Needed at 4,000 a year, this is the driven gear in the right-angle drive of a small quadcopter's rotor. Heights count upward along the rotor axis from its crossing with the motor's axis. The PA6 pinion below has 8 straight teeth of module 0.35 and 20° pressure angle, 0.61 mm thick at the outer pitch circle, with an addendum of 0.42 mm; the ratio is 2.75 and the backlash 0.1 mm. The shaft has a 1.7 mm seat, knurled up to 1.85 mm, from 1.6 to 4.7 mm, and widens to 2 mm above it. The gearbox is 8 mm wide outside and its roof is at 5.3 mm, with a 4.3 mm bore that can centre the gear for assembly. The gear enters sideways through a window 11 x 4.5 mm. It carries 3.07 mN m at up to 15,300 rpm.

The ratio gives 22 teeth, and the window sets the height: from the lowest tooth edge at 0.84 mm to the hub's end at 5 mm the gear is 4.16 mm high, so it passes the 4.5 mm opening. Its diameter is 7.8 mm, just inside the gearbox's 8 mm.

Acetal is moulded to shape and runs well against a PA6 pinion. The mould parts at the back of the rim, with teeth and bore in one half and the hub in the other.

The pinion's long teeth leave the wheel a short addendum of 0.18 mm and a tooth 0.39 mm thick. A 4 mm hub rises behind the rim and drops into the roof's 4.3 mm bore, which centres the gear while the shaft is pressed in. The bore is 1.65 mm, so the knurl bites 0.1 mm a side and carries the torque. A 0.3 mm lead-in at the hub's end guides the shaft and meets its shoulder.

The model, in CadQuery:

```python
"""Bevel wheel."""

from math import acos, asin, atan, cos, hypot, pi, radians, sin, tan
import cadquery as cq

LEAD_IN = 0.3
MODULE, PRESSURE_ANGLE, PINION_TEETH, WHEEL_TEETH = 0.35, 20, 8, 22
RATIO = WHEEL_TEETH / PINION_TEETH
PINION_ADDENDUM, WHEEL_ADDENDUM, TIP_CLEARANCE = 0.42, 0.18, 0.13  # at the outer pitch circles
PINION_TOOTH, BACKLASH = 0.61, 0.1  # under lift; 0.03 when the shaft has dropped by its end float
WHEEL_TOOTH = pi * MODULE - PINION_TOOTH - BACKLASH
WHEEL_D, WHEEL_TOE_D, WHEEL_FACE, WHEEL_BACK = 7.8, 4.8, 1.6, 3
WHEEL_HUB_D, WHEEL_HUB, WHEEL_DISH = 4, 5, 1
WHEEL_BORE = 1.65  # pressed on the knurl, up to the shaft's shoulder


def bevel_section(teeth, mate, tooth, addendum, dedendum, height, phase):
    """Spherical involute teeth, cut square to the axis at this height above the apex."""
    pitch = atan(teeth / mate)
    cone = MODULE * hypot(teeth, mate) / 2
    base = asin(sin(pitch) * cos(radians(PRESSURE_ANGLE)))
    tip, root = pitch + atan(addendum / cone), pitch - atan(dedendum / cone)

    def involute(slope):
        return acos(cos(slope) / cos(base)) / sin(base) - acos(tan(base) / tan(slope)) if slope > base else 0

    def point(slope, flank, number):
        half = tooth / (MODULE * teeth) + involute(pitch) - involute(slope)
        turn = radians(phase) + 2 * pi * number / teeth + flank * half
        return height * tan(slope) * cos(turn), height * tan(slope) * sin(turn)

    start = max(base, root)
    flank_slopes = [start, (2 * start + tip) / 3, (start + 2 * tip) / 3, tip]
    section = cq.Workplane("XY", origin=(0, 0, height)).moveTo(*point(root, -1, 0))
    for k in range(teeth):
        rising = [point(slope, -1, k) for slope in flank_slopes]
        falling = [point(slope, 1, k) for slope in reversed(flank_slopes)]
        if root < base:
            section = section.lineTo(*rising[0])
        section = (
            section.spline(rising[1:], includeCurrent=True)
            .lineTo(*falling[0])
            .spline(falling[1:], includeCurrent=True)
        )
        if root < base:
            section = section.lineTo(*point(root, 1, k))
        section = section.lineTo(*point(root, -1, k + 1))
    return section.wire().val()


form = (WHEEL_TEETH, PINION_TEETH, WHEEL_TOOTH, WHEEL_ADDENDUM, PINION_ADDENDUM + TIP_CLEARANCE)
toe, front = WHEEL_TOE_D / 2, WHEEL_FACE - WHEEL_DISH
teeth = cq.Solid.makeLoft(
    [bevel_section(*form, height, phase=180 / WHEEL_TEETH) for height in (front / 2, WHEEL_BACK)], True
)

# the blank: dished inside the teeth, with a hub at the back
blank = (
    cq.Workplane("XZ")
    .polyline([(0, WHEEL_FACE), (toe, WHEEL_FACE), (toe + WHEEL_DISH / RATIO, front), (WHEEL_D / 2, front),
               (WHEEL_D / 2, WHEEL_BACK), (0, WHEEL_BACK)])
    .close()
    .revolve(360, (0, 0, 0), (0, 1, 0))
)
hub = (
    cq.Workplane("XY", origin=(0, 0, WHEEL_BACK))
    .circle(WHEEL_HUB_D / 2)
    .extrude(WHEEL_HUB - WHEEL_BACK, taper=2)
)

wheel = (
    cq.Workplane(obj=teeth)
    .intersect(blank)
    .union(hub)
    .faces(">Z").workplane(origin=(0, 0, 0))
    .hole(WHEEL_BORE)
    .faces(">Z").edges(cq.selectors.RadiusNthSelector(0))
    .chamfer(LEAD_IN)
)

result = wheel
```
